Two equal brackets, facing each other, hang a downward-looking camera over an opening in a vehicle's floor plate. Heights are from the plate's top; x and y from the camera's axis.

- Camera: 260 g. Its flange is 60 x 86 x 4, with 4.5 holes on 44 (x) by 74 (y). The flange's back faces up, at 115.
- Below the flange hang a body 60 square and a hood 78 across, 92 deep in all.
- Floor opening: 96 across. The plate has M5 threads at x = ±74, y = ±28.
- Drive motors end at y = ±48 on both sides.
- The camera's plug, 12 across, leaves along x at height 90.
- Indoor use, with the jolts of floor joints.
- 400 a year.

Each bracket has to reach from the floor, past the hood, to the back of the camera's flange. A Z does that with two bends in one strip of 4 mm DC01, laser-cut and zinc-plated.

The foot points outward, away from the opening, so its screws are reached from above. The upright's inner face stands at x = 54, which leaves 15 to the hood. The top arm runs in to x = 12 and carries two M4 threads at x = 22. The sheet is 4 thick for their sake: nearly six turns, with no nuts above the camera.

The bracket is 86 wide, enough to back the whole flange and still 5 clear of each motor. A 32 mm hole in the upright, centred 83 up, passes the plug and its lead. Both brackets have it, so there is only one kind to stock.

The part in CadQuery (millimetres):

```python
"""Camera bracket. A Z; the floor camera hangs between two of them."""

import cadquery as cq
from cadquery.selectors import NearestToPointSelector as Near

CLEAR = {3: 3.4, 4: 4.5, 5: 5.5, 6: 6.6, 8: 9}
STOUT_BRACKET = 4
BASE_Z, PLATE_T = 27, 8
BASE_TOP = BASE_Z + PLATE_T
CAMERA_Z = 150
CAMERA_FLANGE = (60, 86, 4)
CAMERA_HOLES = (44, 74)
HAT_X = 56
HAT_FOOT = 28
HAT_SCREW = (74, 28)


t, top, screw_x = STOUT_BRACKET, CAMERA_Z - BASE_TOP + STOUT_BRACKET / 2, CAMERA_HOLES[0] / 2
back, front = HAT_X - t / 2, HAT_X + t / 2
under, over = top - t / 2, top + t / 2
foot_end, flange_end = HAT_X + HAT_FOOT, screw_x - 10

part = (
    cq.Workplane("XZ")
    .polyline([
        (foot_end, 0), (back, 0), (back, under), (flange_end, under),
        (flange_end, over), (front, over), (front, t), (foot_end, t),
    ])
    .close()
    .extrude(CAMERA_FLANGE[1] / 2, both=True)
)

# Bends: inside radius t, outside radius 2 t
part = part.edges(Near((back, 0, under)) + Near((front, 0, t))).fillet(t)
part = part.edges(Near((back, 0, 0)) + Near((front, 0, over))).fillet(2 * t)

part = (
    part
    .copyWorkplane(cq.Workplane("YZ", origin=(front, 0, 0)))
    .pushPoints([(0, top - 34)])
    .hole(32)
    .copyWorkplane(cq.Workplane("XY", origin=(0, 0, over)))
    .pushPoints([(screw_x, -CAMERA_HOLES[1] / 2), (screw_x, CAMERA_HOLES[1] / 2)])
    .hole(4)
    .copyWorkplane(cq.Workplane("XY", origin=(0, 0, t)))
    .pushPoints([(HAT_SCREW[0], -HAT_SCREW[1]), (HAT_SCREW[0], HAT_SCREW[1])])
    .hole(CLEAR[5])
)

result = part
```
